This piece closes each end of a camera slider's rail and joins it to the feet and the belt drive. Datum: the rail's underside, at its end, on the centre line.

- The rail is 42 wide and 24 high. Its M5 threads open downward, 11 and 29 mm in from the end.
- A foot plate is clamped to the outer face by an M6 hand screw at height 12, reaching 7.5 mm in. Its two 4 mm pegs, 3 mm long, stand 8 mm either side.
- A belt block bears on one side face, 24 mm off centre. It slides along the rail for tension, guided by a tongue 5.3 wide and 2 high, and is clamped by an M5 nut of 20 x 7 x 5 mm. Both are centred 5.5 mm below the datum. The other end needs the opposite side.
- A 6 mm buffer is stuck inside at height 18, 5 mm off centre.
- The top takes a 1/4-20 accessory.

Loads are 65 N from the feet and 90 N of belt thrust at height 12, 40 mm off centre, plus pretension. We make 2,000 a year.

The piece has to reach under the rail and stand up across its end, so its section is an angle. I extrude that angle in 6061 and saw it into 48 mm slices, which puts the side faces 24 mm off centre.

The shoe is 52 mm long and 11 mm thick. Two M5 screws sit in 5.5 mm deep counterbores. A small relief in the inner corner clears the rail's edge.

A T-slot is milled along both sawn sides, so one piece, turned round, serves either end. Its 5.5 mm mouth guides the 5.3 mm tongue. Behind 2.5 mm lips, a space 7.5 mm wide and 6 mm deep lets the nut slide but not turn.

The upright is 9 mm thick, enough for the M6 screw's 7.5 mm reach. The peg holes are 4.3 mm wide and 4 mm deep, so the pegs never bottom. It rises to 26 mm, above the rail, and takes the 1/4-20 thread 6 mm deep in its top.

The model, in build123d:

```python
"""End block."""

from math import radians, tan
from build123d import *

X = Vector(1, 0, 0)
Z = Vector(0, 0, 1)
BASE = (Align.CENTER, Align.CENTER, Align.MIN)
SIDES = (-1, 1)
QUARTER, THREE_EIGHTHS = 6.35, 9.525
PITCH = {2: 0.4, 3: 0.5, 4: 0.7, 5: 0.8, 6: 1.0, QUARTER: 25.4 / 20, THREE_EIGHTHS: 25.4 / 16}
TAP_DRILL = {2: 1.6, 3: 2.5, 4: 3.3, 5: 4.2, 6: 5.0, QUARTER: 5.1, THREE_EIGHTHS: 8.0}
CLEAR = {3: 3.4, 4: 4.5, 5: 5.5, 6: 6.6}
END_SCREWS = (11, 29)  # from the rail's end
END_W, END_T, END_TOP, SHOE_L, SHOE_T, END_ROOT_R, SHOE_NOSE = 48, 9, 26, 52, 11, 0.6, 4
SLOT_MOUTH, SLOT_LIP, SLOT_W, SLOT_DEPTH = 5.5, 2.5, 7.5, 8.5
SHOE_BORE, SHOE_BORE_DEPTH = 9.5, 5.5
HUB_Z = 12
PEG_Y = 8
PEG_HOLE = 4.3
PEG_DEPTH = 4
ACCESSORY_DEPTH = 6


def place(at, z=Z, x=None):
    """A position whose own z and x axes point as given."""
    return Location(Plane(origin=at, x_dir=x, z_dir=z))


def bore(at, along, d, depth, lead_in=0.0):
    """Cuts a flat-bottomed hole into the open part."""
    with Locations(place(at, along)):
        Cylinder(d / 2, depth, align=BASE, mode=Mode.SUBTRACT)
        if lead_in:
            Cone(d / 2 + lead_in, d / 2, lead_in, align=BASE, mode=Mode.SUBTRACT)


def point_length(d):
    return d / 2 / tan(radians(59))


def drilled(at, along, d, depth):
    """Cuts a blind hole that ends in the drill's point."""
    bore(at, along, d, depth)
    with Locations(place(Vector(at) + along * depth, along)):
        Cone(d / 2, 0, point_length(d), align=BASE, mode=Mode.SUBTRACT)


def pilot_depth(m, depth):
    return depth + 2 * PITCH[m]


def tapped(at, along, m, depth):
    """Cuts a blind thread, plain at its major diameter, and the drilled hole under it."""
    drilled(at, along, TAP_DRILL[m], pilot_depth(m, depth))
    bore(at, along, m, depth)


def end_block_section():
    """Seen from -y: the upright that closes the rail, and the shoe under it, with a relief for the rail's edge."""
    with BuildSketch() as section:
        Polygon((-SHOE_L, SHOE_NOSE - SHOE_T), (SHOE_NOSE - SHOE_L, -SHOE_T), (END_T, -SHOE_T), (END_T, END_TOP), (0, END_TOP), (0, 0), (-SHOE_L, 0), align=None)
        fillet([v for v in section.vertices() if (v.X, v.Y) != (0, 0)], 1)
        Circle(END_ROOT_R, mode=Mode.SUBTRACT)
    return section.sketch


with BuildPart() as block:
    extrude(Plane.XZ * end_block_section(), END_W / 2, both=True)
    with BuildSketch(Plane.YZ):
        for side in SIDES:
            with Locations((side * (END_W - SLOT_LIP) / 2, -SHOE_T / 2)):
                Rectangle(SLOT_LIP, SLOT_MOUTH)
            with Locations((side * (END_W - SLOT_LIP - SLOT_DEPTH) / 2, -SHOE_T / 2)):
                Rectangle(SLOT_DEPTH - SLOT_LIP, SLOT_W)
    extrude(amount=SHOE_L, both=True, mode=Mode.SUBTRACT)
    for inset in END_SCREWS:
        bore((-inset, 0, -SHOE_T), Z, CLEAR[5], SHOE_T)
        bore((-inset, 0, -SHOE_T), Z, SHOE_BORE, SHOE_BORE_DEPTH)
    bore((END_T, 0, HUB_Z), -X, 6, END_T)
    for side in SIDES:
        drilled((END_T, side * PEG_Y, HUB_Z), -X, PEG_HOLE, PEG_DEPTH)
    tapped((END_T / 2, 0, END_TOP), -Z, QUARTER, ACCESSORY_DEPTH)

result = block.part
```
